A 430 g aircraft lands on its belly pod, which also houses two cameras. 300 a year; it must come off for repair.

Datum: x left, y aft, z up from the chord plane.
- Wing belly at z = -3.5; M2 inserts at (±30, 37) and (±34.5, 112). A nose fairing bulges down to z = -9.8 near y = 6. The tail begins at y = 130.5.
- Electronics hang to z = -28 within x = ±21.
- The propeller reaches z = -59, at y = -55; the pod must touch first.
- Front camera: axis through (0, 29.5, -37), 35° down; pane 15 x 23 mm, corners 4.
- Left camera: through (22.5, 88, -53), 45° down; pane 16 mm round.
- Panes are 1 mm thick. Camera boards lie 14 mm behind those points, holes 21 mm apart.
- Video board: underside at (-10, 84, -50), lengthwise, holes 27.6 mm apart.

Landing load is 21 N. Rain gets in.

The pod is a single shell with a smooth outside and many mounts inside. Printed PA12 gives both without a tool, and nylon takes scuffs and knocks without cracking.

Its floor lies at z = -62, 3 mm below the propeller's reach. But the floor's lowest point is 130 mm aft of the propeller's, so the pod touches first only level or nose up; from little more than 1° nose down, the propeller does. The aircraft must be landed nose up, with the motor stopped. The shell is 66 mm wide at most, 76 mm over its ears, and ends at y = 130, 0.5 mm short of the tail. The wall is 1.1 mm, and 0.8 mm under the fine groove along each flank. Four ears, 1.8 mm thick, stand outside the shell against the belly, so the screws are reached without opening anything. The top front is cut to the fairing.

The front is cut flat at the front camera's angle, so its pane lies flush. Each pane has a seat, 0.3 mm larger all round, with a ledge behind it for glue. The front seat is 1 mm deep; the left one lies in a round recess some 2 to 4.5 mm deep, as the shell curves there. Posts grow from the shell beside the windows back to the camera boards, which ties each lens to its own pane. The video board stands on two posts from the floor.

A 3 mm hole at y = 85 drains the floor. Landing strength is to be tested.

The model, in build123d:

```python
"""Pod."""

import functools
import math
from bisect import bisect
from itertools import accumulate
from build123d import *

BELLY = 3.5  # flat underside below the chord plane
PRINT_PLAY = 0.3
HARD_D = 7
GLUE = 0.1  # from the underside of the nose down to the groove's lower edge
NOSE_Y = -8
NOSE_Z = 1
FAIRING = [(NOSE_Y, 12.5, -11.8, 13.8, 2, 2), (-3, 12.6, -11, 14.6, 2, 2), (2, 13.2, -10.4, 15.1, 2, 2), (6, 15.3, -9.8, 15.4, 2, 1.9), (10, 19, -9.5, 15.4, 1.8, 1.7), (16, 22, -9, 15.4, 1.7, 1.6), (23, 23.5, -8.4, 15.2, 1.6, 1.5), (32, 20, -2.5, 14.4, 1.8, 1.8), (42, 14, -1.5, 13, 2, 2)]
CHINE = -13  # widest line of the hull
HULL_NOSE, HULL_TAIL = 5, 238
BROW_Z, POD_SEAM = -15.5, (0.5, 0.3)  # underside of the round nose over the front window, and the seam that runs aft from it
HULL = [(18, 15, -21, 3, 3.5, 2.4), (26, 20.5, -35, 3, 4, 2.8), (36, 25.5, -50, 3, 5, 3), (52, 30.5, -60, 3, 5, 3.3), (75, 33, -62, 3, 5, 3.5), (105, 32, -60, 3, 5, 3.8),
        (130, 26, -40, 4, 6, 3.4), (155, 24.5, -26.5, 3.8, 9, 3), (180, 22, -24.5, 2.4, 9, 3), (205, 17.5, -24.5, 0.8, 7, 3), (224, 14, -24.5, 0.5, 4, 2.8)]
WALL = 1.1
POD_END = 130
POD_EARS, EAR_T = [(30, 37), (34.5, 112)], 1.8
DRAIN_Y, DRAIN_D = 85, 3  # in the pod's floor, for the rain that the cooling air brings in
FRONT_EYE, FRONT_DIP, FRONT_WINDOW = (0, 29.5, -37), 35, (15, 23, 4)
SIDE_EYE, SIDE_DIP, SIDE_WINDOW_D = (22.5, 88, -53), 45, 16
PANE = 1
CAMERA_HOLES = 10.5
CAMERA_BACK = 14
POST_D, PILOT_D, PILOT_L = 4.8, 1.8, 5  # posts for 2.2 mm tapping screws
VIDEO_AT = (-10, 84, -50)
VIDEO_HOLES = [(-13.8, 0), (13.8, 0)]
FLOOR = -min(row[2] for row in HULL)
SIDES = (1, -1)
UP = (Align.CENTER, Align.CENTER, Align.MIN)
DOWN = (Align.CENTER, Align.CENTER, Align.MAX)


def mix(a, b, t):
    return a + (b - a) * t


def facing(origin, way, x_dir=(1, 0, 0)):
    """A place whose z points along way."""
    return Plane(origin, x_dir=x_dir, z_dir=way).location


def dipped(origin, dip):
    """A place whose z points forward, dip degrees below the level."""
    return Pos(*origin) * Rot(90 + dip, 0, 0)


EYES = [dipped(FRONT_EYE, FRONT_DIP), facing(SIDE_EYE, (math.cos(math.radians(SIDE_DIP)), 0, -math.sin(math.radians(SIDE_DIP))), (0, 1, 0))]
VIDEO_PLACE = Pos(*VIDEO_AT) * Rot(0, 0, 90)
POD_POINTS = [Pos(side * x, y, -BELLY) for x, y in POD_EARS for side in SIDES]


def oval(y, half, bottom, top, above, below, mid):
    """A section across y, widest at mid. Fullness 2 is an ellipse, 6 nearly square."""
    edges = []
    for high, power in ((top - mid, above), (bottom - mid, below)):
        turns = [k * math.pi / 400 for k in range(401)]
        fine = [Vector(half * math.copysign(abs(math.cos(t)) ** (2 / power), math.cos(t)), y, mid + high * round(math.sin(t), 12) ** (2 / power)) for t in turns]
        run = [0, *accumulate((b - a).length for a, b in zip(fine, fine[1:]))]
        spots = [(bisect(run, s := run[-1] * k / 16) - 1, s) for k in range(1, 16)]
        points = [fine[0], *(mix(fine[i], fine[i + 1], (s - run[i]) / (run[i + 1] - run[i])) for i, s in spots), fine[-1]]
        ways = [Vector(0, 0, math.copysign(run[-1] / 16, way * high)) for way in SIDES]
        edges.append(Edge.make_spline(points, ways, parameters=list(range(17)), scale=False))
    return Wire(edges)


def even(rows, count):
    """Rows at even steps, on curves that pass through the given ones and never overshoot them."""
    steps = [math.hypot(b[0] - a[0], max(abs(v - u) for u, v in zip(a[1:4], b[1:4]))) for a, b in zip(rows, rows[1:])]
    rates = [[(v - u) / h for u, v in zip(a, b)] for a, b, h in zip(rows, rows[1:], steps)]
    slopes = [rates[0], *([2 * p * q / (p + q) if p * q > 0 else 0 for p, q in zip(a, b)] for a, b in zip(rates, rates[1:])), rates[-1]]
    out = []
    for i in range(count):
        s, k = i * sum(steps) / (count - 1), 0
        while k < len(steps) - 1 and s > steps[k]:
            s, k = s - steps[k], k + 1
        t, h = s / steps[k], steps[k]
        out.append([(1 + 2 * t) * (1 - t) ** 2 * a + t * (1 - t) ** 2 * h * p + t * t * (3 - 2 * t) * b + t * t * (t - 1) * h * q for a, b, p, q in zip(rows[k], rows[k + 1], slopes[k], slopes[k + 1])])
    return out


def dome(tip, row):
    """Rows that close the hull from row to its tip."""
    y, half, bottom, top, above, below = row
    return [(mix(y, tip, math.sqrt(1 - f * f)), half * f, mix(CHINE, bottom, f), mix(CHINE, top, f), mix(2, above, f), mix(2, below, f)) for f in (0.15, 0.3, 0.5, 0.7, 0.85)]


def hull_rows():
    return dome(HULL_NOSE, HULL[0]) + HULL + dome(HULL_TAIL, HULL[-1])[::-1]


@functools.cache
def hull(wall=0):
    """Pod and tail as one body; with wall, the room inside it."""
    rows = hull_rows()
    if wall:
        fine, rows = even(rows, 900), []
        for y, *_, above, below in fine[::6]:
            near = [(r, math.sqrt(wall**2 - (r[0] - y) ** 2)) for r in fine if abs(r[0] - y) < wall]
            if HULL_NOSE + 1.3 * wall < y < HULL_TAIL - 1.3 * wall:
                rows.append((y, min(r[1] - s for r, s in near), max(r[2] + s for r, s in near), min(r[3] - s for r, s in near), above, below))
    return Solid.make_loft([oval(*row, CHINE) for row in even(rows, 46)])


@functools.cache
def fairing():
    """Blends the nose tube into the wing."""
    return Solid.make_loft([oval(*row, NOSE_Z) for row in even(FAIRING, 16)])


def chin(back=0, up=0):
    """What the flat face of the front window takes off the pod, below its round nose."""
    with BuildPart() as cut:
        with Locations((0, 0, BROW_Z + up)):
            Box(100, POD_END, 100, align=DOWN)
        split(bisect_by=Plane(EYES[0]).offset(-back))
    return cut.part


def pod_seam():
    """A fine groove along each flank, level with the underside of the nose."""
    rows = [row for row in even(hull_rows(), 46) if HULL[0][0] - 6 < row[0] < POD_END + 10]
    floor = [(half * (1 - ((CHINE - BROW_Z) / (CHINE - bottom)) ** below) ** (1 / below) - POD_SEAM[1], y) for y, half, bottom, _, _, below in rows]
    with BuildPart() as seam:
        with BuildSketch(Plane.XY.offset(BROW_Z - GLUE)):
            with BuildLine():
                Spline(*floor)
                Polyline(floor[-1], (50, floor[-1][1]), (50, floor[0][1]), floor[0])
            make_face()
            mirror(about=Plane.YZ)
        extrude(amount=POD_SEAM[0], dir=(0, 0, 1))
    return seam.part


outside, inside, saddle, seam = hull(), hull(WALL), fairing(), pod_seam()
face, behind_face = chin(), chin(2 * PANE, WALL)
with BuildPart() as room:
    add(inside)
    add(behind_face, mode=Mode.SUBTRACT)
    with Locations(EYES[1] * Pos(0, 0, -2 * PANE)):  # wall of the side port
        Cylinder(SIDE_WINDOW_D / 2 + 1.3, 10, align=UP, mode=Mode.SUBTRACT)
    with Locations(*[eye * Pos(side * CAMERA_HOLES, 0, -CAMERA_BACK) for eye in EYES for side in SIDES]):
        Cylinder(POST_D / 2, CAMERA_BACK + 6, align=UP, mode=Mode.SUBTRACT)
    with Locations(*[VIDEO_PLACE * Pos(*at) for at in VIDEO_HOLES]):
        Cylinder(POST_D / 2, 16, align=DOWN, mode=Mode.SUBTRACT)
with BuildPart() as pod:
    add(outside)
    with Locations((0, POD_END, -BELLY)):
        Box(100, POD_END, 100, align=(Align.CENTER, Align.MAX, Align.MAX), mode=Mode.INTERSECT)
    add(face, mode=Mode.SUBTRACT)
    add(seam, mode=Mode.SUBTRACT)
    with BuildSketch(Plane.XY.offset(-BELLY)):
        for x, y in POD_EARS:
            with Locations((0, y)):
                SlotCenterToCenter(2 * x, HARD_D)
    extrude(amount=-EAR_T)
    add(room.part, mode=Mode.SUBTRACT)
    add(saddle, mode=Mode.SUBTRACT)
    for sunk, less in ((PANE, -PRINT_PLAY), (3 * PANE, 1.5)):  # seat, then opening, of each window
        with BuildSketch(Plane(EYES[0]).offset(-sunk)):
            RectangleRounded(FRONT_WINDOW[0] - 2 * less, FRONT_WINDOW[1] - 2 * less, FRONT_WINDOW[2] - less)
        extrude(amount=6, mode=Mode.SUBTRACT)
        with Locations(EYES[1] * Pos(0, 0, -sunk)):
            Cylinder(SIDE_WINDOW_D / 2 - less, 10, align=UP, mode=Mode.SUBTRACT)
    with Locations(*[eye * Pos(side * CAMERA_HOLES, 0, -CAMERA_BACK) for eye in EYES for side in SIDES]):
        Cylinder(PILOT_D / 2, PILOT_L + 1.2, align=UP, mode=Mode.SUBTRACT)
    with Locations(*[VIDEO_PLACE * Pos(*at) for at in VIDEO_HOLES]):
        Cylinder(PILOT_D / 2, PILOT_L + 1.2, align=DOWN, mode=Mode.SUBTRACT)
    with Locations(*POD_POINTS):
        Cylinder(1.2, EAR_T, align=DOWN, mode=Mode.SUBTRACT)
    with Locations((0, DRAIN_Y, -FLOOR)):
        Cylinder(DRAIN_D / 2, 2 * WALL, align=UP, mode=Mode.SUBTRACT)

result = pod.part
```
